Contactors, control devices and terminals of a switch panel clip onto three equal lengths of IEC 60715 rail, 35 x 7.5 mm, in rows 223, 224.5 and 225 mm long; that makes 1,500 lengths a year. Each length is fixed to a flat earthed steel plate by 4.2 mm tapping screws with 8 mm pan heads, at its middle and 100 mm to either side, and must itself be earthed through those points. The devices' feet have a recess of 35.3 mm, with hooks that reach up to 2 mm behind the rail's edges through a slot of 1.1 mm, while end brackets press a 4 mm set screw onto the rail's floor 8 mm from its centreline.

The standard settles the profile: a top hat 35 mm wide and 7.5 mm high in 1 mm sheet, with a trough 27 mm wide outside. Each lip stands out 4 mm, so the 2 mm hooks have a full grip, and its 1 mm thickness enters their 1.1 mm slot.

I cut the rail to 225 mm, the longest row, so that one part serves all three. That is 1,500 x 0.225 = 338 m a year, too little to repay a set of forming rolls, so the blanks are laser-cut and bent on the brake. Galvanised DX51D needs no later coating and makes earth contact through the screws.

Nine slots, 15 x 5.3 mm, lie 25 mm apart along the floor. The middle one and the two end ones fall on the plate's fixing points, with length to spare for adjustment. They reach only 2.65 mm from the centreline, which leaves solid floor under the brackets' set screws.

The part in OpenSCAD (millimetres):

```openscad
// DIN rail.

$fn = 96;
eps = 0.01;

// IEC 60715 top hat
RAIL_W = 35;
RAIL_H = 7.5;
RAIL_T = 1;
RAIL_TROUGH = 27;
RAIL_L = 225;
RAIL_SLOT = [15, 5.3];
RAIL_PITCH = 25;

BEND_R = 0.8;  // inside radius of the bends

function reversed(points) = [for (i = [len(points) - 1 : -1 : 0]) points[i]];

// A line of points, carried on by its mirror image in the upright axis.
function mirrored(half) = concat(half, [for (p = reversed(half)) [-p[0], p[1]]]);

function arc(centre, r, start, end, steps = $fn / 4) =
    [for (i = [0 : steps])
        let (a = start + (end - start) * i / steps)
        centre + r * [cos(a), sin(a)]];

// Section of the sheet, bent at the rims and at the floor of the trough.
module section() {
    outer_r = BEND_R + RAIL_T;
    rim = [RAIL_TROUGH / 2 + BEND_R, -outer_r];
    floor_bend = [RAIL_TROUGH / 2 - outer_r, outer_r - RAIL_H];

    upper = concat(
        [[RAIL_W / 2, 0]],
        arc(rim, outer_r, 90, 180),
        arc(floor_bend, BEND_R, 0, -90)
    );
    lower = concat(
        [[RAIL_W / 2, -RAIL_T]],
        arc(rim, BEND_R, 90, 180),
        arc(floor_bend, outer_r, 0, -90)
    );
    polygon(concat(mirrored(upper), reversed(mirrored(lower))));
}

module slot(size) {
    hull()
        for (side = [1, -1])
            translate([side * (size[0] - size[1]) / 2, 0])
                circle(d = size[1]);
}

module rail() {
    count = floor(RAIL_L / RAIL_PITCH);
    difference() {
        rotate([90, 0, 90])
            linear_extrude(height = RAIL_L, center = true)
                section();
        for (i = [0 : count - 1])
            translate([(i - (count - 1) / 2) * RAIL_PITCH, 0, -RAIL_H - eps])
                linear_extrude(height = RAIL_T + 2 * eps)
                    slot(RAIL_SLOT);
    }
}

rail();
```
